- Axle for the small trailing wheel of an indoor robot car, fitted once at the factory and never removed.
- It spans a steel fork whose legs are 1 mm thick and 17 mm apart over their outsides, with 4.1 mm holes.
- The plastic wheel turns on it. Its bore is 4.3 mm and its hub 14.4 mm wide.
- The legs must not be squeezed onto the hub while the axle is secured.
- Radial load is 5 N at most.
- 20,000 a year.

A permanent axle with a head at each end is a rivet, and cold heading makes it from wire with almost no waste. C10C steel is soft enough to head and set; zinc protects it.

The shank is 4 mm, which leaves the wheel 0.3 mm of play. Bending is no concern: 5 × 16 / 4 = 20 N mm on 6.3 mm³ is about 3 MPa. The size follows the wheel's bore and the hole under the formed head.

Setting is the delicate step, since only 0.3 mm a side separates hub and legs. A solid end would need a heavy blow. This end is therefore hollow, 2 mm across and down to 2.5 mm below the leg's outer face, so only a 0.5 mm wall has to roll over the leg. Once set, the roll is 4.8 mm across and 0.7 high. The formed head opposite is 7 mm by 1.2.

The hollow end alone does not keep the legs off the hub. Its wall has a section of 3.9 mm² and yields at about 1.1 kN, while some 100 N on a leg closes the 0.3 mm, and a plain shank would have nothing to stop it. The end to be rolled is therefore stepped down to 3 mm, and a shoulder 16 mm from the underside of the formed head holds the leg from inside. That keeps the legs 16 − 1 = 15 mm apart, 0.6 mm more than the hub. The shoulder meets the leg on a ring of 5 mm², at about 215 MPa, which may mark the sheet but does not push it past.

In a 4.1 mm hole the shoulder would find no hold. The fork's designer is therefore asked for a 3.1 mm hole in the leg under the roll; the one under the formed head stays at 4.1 mm.

The model, in build123d:

```python
"""Axle rivet. A semi-tubular rivet; its end is rolled over on +z."""

from build123d import *

FORK_W, STEEL_T = 17, 1
AXLE_D, AXLE_HEAD_D, AXLE_HEAD_H, AXLE_ROLL_D, AXLE_ROLL_H, AXLE_BORE, AXLE_BORE_L = 4, 7, 1.2, 4.8, 0.7, 2, 2.5
AXLE_END_D = 3  # stepped down, so that the leg rests on a shoulder while the end is rolled

half = FORK_W / 2
with BuildPart() as rivet:
    with BuildSketch(Plane.XZ) as profile:
        Polygon((0, -half - AXLE_HEAD_H), (AXLE_HEAD_D / 2, -half - AXLE_HEAD_H), (AXLE_HEAD_D / 2, -half), (AXLE_D / 2, -half),
                (AXLE_D / 2, half - STEEL_T), (AXLE_END_D / 2, half - STEEL_T), (AXLE_END_D / 2, half),
                (AXLE_ROLL_D / 2, half), (AXLE_ROLL_D / 2, half + AXLE_ROLL_H), (AXLE_BORE / 2 + 0.3, half + AXLE_ROLL_H), (AXLE_BORE / 2, half),
                (AXLE_BORE / 2, half - AXLE_BORE_L + 0.7), (0, half - AXLE_BORE_L), align=None)
        fillet(profile.vertices().group_by(Axis.Y)[0].sort_by(Axis.X)[-1], 0.7)
        fillet(profile.vertices().group_by(Axis.Y)[-1], 0.5)
    revolve(axis=Axis.Z)

result = rivet.part
```
